- Middle ring of a thruster's rotor: blades inside, motor magnets outside. 150 a year.
- Datum: rotor axis, z = 0 at mid length.
- Inside: five blade feet, 132.9 mm across.
- Outside: a steel ring 140/145 mm, z = -15 to 15, with a magnet spacer of 148.1 mm ending at z = 16.5. A wound cover over both is bonded to this part out to z = ±20.
- Four 2 mm pins at 0, 90, 180 and 270°, z = 0, reach in from the steel to a radius of 68.5 mm.
- End runners: 136 mm bore from z = ±20.2, with floors at ±33.5. Each has a 2 mm key pin at 180°, z = ±23.2.
- Twenty M4 screws, in five sets 72° apart: at -19 and 5° for z = 26.5, at 19 and -5° for z = -26.5, at a radius of 59.8 mm. They lean 15°, outer ends toward mid length.
- 28 N m peak, sea water. Steel and magnets must stay dry.

The carrier is one wall of a dry chamber, so its material must take up next to no water. PPS-GF40 does that and is stiff, and it neither corrodes nor carries eddy currents. I turn it, then drill and slot it.

The bore is 133 mm and the length 67 mm, from floor to floor of the runners. The middle is 139.9 mm for the steel ring. A stepped collar up to 148 mm stops steel and spacer at one end; the other end stays open, so that they slide on.

The pin holes are blind, since a through hole would let water in. At 28 N m each pin takes about 100 N on 2 x 1.25 mm of contact, or 40 MPa, even without help from the bond.

The ends neck down to 135.9 mm inside the runners. Open slots 2.1 mm wide receive the key pins, which line up the 4.5 mm screw holes.

The part in FreeCAD (millimetres):

```python
"""Carrier. Takes up no water, and with the cover shuts in the back iron and magnets."""

import FreeCAD as App
import Part
from FreeCAD import Vector
import math

BORE_D = 117
PROPELLER_D = 133  # over the blades' feet
LEAD_IN, EDGE = 0.5, 0.3
SLIP = 0.1
BOND = 0.1
CLEAR = {3: 3.4, 4: 4.5, 5: 5.5}
ROTOR_L = 72
CARRIER_D = 140
CARRIER_END_D = 136
COLLAR_D = 148
IRON_D = 145
MAGNET_L = 30
CHANNEL_L = 40
CAGE_RING_L = 1.5
RUNNER_L = 15.8
RUNNER_FACE_T = 2.5
RUNNER_Z = ROTOR_L / 2 - RUNNER_L
CARRIER_L = ROTOR_L - 2 * RUNNER_FACE_T
PIN_D, PIN_L, PIN_ANGLES = 2, 4, (0, 90, 180, 270)  # captive under the magnets; their holes are blind, so that no water gets in
KEY_PIN_Z = 3
KEY_PIN_ANGLE = 180
KEY_SLOT_Z = RUNNER_Z + KEY_PIN_Z - EDGE
BLADES = 5
BLADE_SCREW, BLADE_SCREW_L, BLADE_SCREW_ANGLES, BLADE_SCREW_Z, BLADE_SCREW_LEAN = 4, 12, (-19, 5), 26.5, 15
BLADE_HEAD_R = 59.8
FOOT_SCREWS = [(end * angle, end * BLADE_SCREW_Z) for end in (1, -1) for angle in BLADE_SCREW_ANGLES]
ROTOR_SCREWS = [(k * 360 / BLADES + angle, z) for k in range(BLADES) for angle, z in FOOT_SCREWS]


def polar(r, angle, z=0):
    return Vector(r * math.cos(math.radians(angle)), r * math.sin(math.radians(angle)), z)


def half_section(*corners):
    """Half section of a turned piece. A corner is (diameter, z), then a chamfer."""
    places = [Vector(corner[0] / 2, 0, corner[1]) for corner in corners]
    points = []
    for i, corner in enumerate(corners):
        place = places[i]
        if len(corner) == 3:
            for neighbour in (places[i - 1], places[(i + 1) % len(places)]):
                points.append(place + (neighbour - place).normalize() * corner[2])
        else:
            points.append(place)
    return Part.Face(Part.makePolygon(points + [points[0]]))


def blade_screw_hole(angle, z):
    lean = math.radians(BLADE_SCREW_LEAN)
    way = polar(math.cos(lean), angle, -math.copysign(math.sin(lean), z))
    return Part.makeCylinder(CLEAR[BLADE_SCREW] / 2, BLADE_SCREW_L, polar(BLADE_HEAD_R, angle, z), way)


def carrier_section():
    end, step, neck, seat, stop = CARRIER_L / 2, CHANNEL_L / 2, CARRIER_END_D - SLIP, CARRIER_D - BOND, MAGNET_L / 2
    return half_section((PROPELLER_D, -end, EDGE), (neck, -end, EDGE), (neck, -step), (seat, -step, LEAD_IN), (seat, stop), (IRON_D, stop), (IRON_D, stop + CAGE_RING_L),
                        (COLLAR_D, stop + CAGE_RING_L), (COLLAR_D, step), (neck, step), (neck, end, EDGE), (PROPELLER_D, end, EDGE))


def key_slot(z):
    x, r, half = BORE_D / 2, (PIN_D + SLIP) / 2, CARRIER_L / 2 - KEY_SLOT_Z
    low, high = z - half, z + half
    outline = Part.Wire([
        Part.LineSegment(Vector(x, r, low), Vector(x, r, high)).toShape(),
        Part.Arc(Vector(x, r, high), Vector(x, 0, high + r), Vector(x, -r, high)).toShape(),
        Part.LineSegment(Vector(x, -r, high), Vector(x, -r, low)).toShape(),
        Part.Arc(Vector(x, -r, low), Vector(x, 0, low - r), Vector(x, r, low)).toShape(),
    ])
    slot = Part.Face(outline).extrude(Vector((COLLAR_D - BORE_D) / 2, 0, 0))
    return slot.rotated(Vector(0, 0, 0), Vector(0, 0, 1), KEY_PIN_ANGLE)


carrier = carrier_section().revolve(Vector(0, 0, 0), Vector(0, 0, 1), 360)
carrier = carrier.cut([blade_screw_hole(angle, z) for angle, z in ROTOR_SCREWS])
carrier = carrier.cut([Part.makeCylinder(PIN_D / 2, PIN_L + EDGE, polar(IRON_D / 2, angle), polar(-1, angle)) for angle in PIN_ANGLES])
carrier = carrier.cut([key_slot(end * CARRIER_L / 2) for end in (1, -1)])

result = carrier
Part.show(result)
```
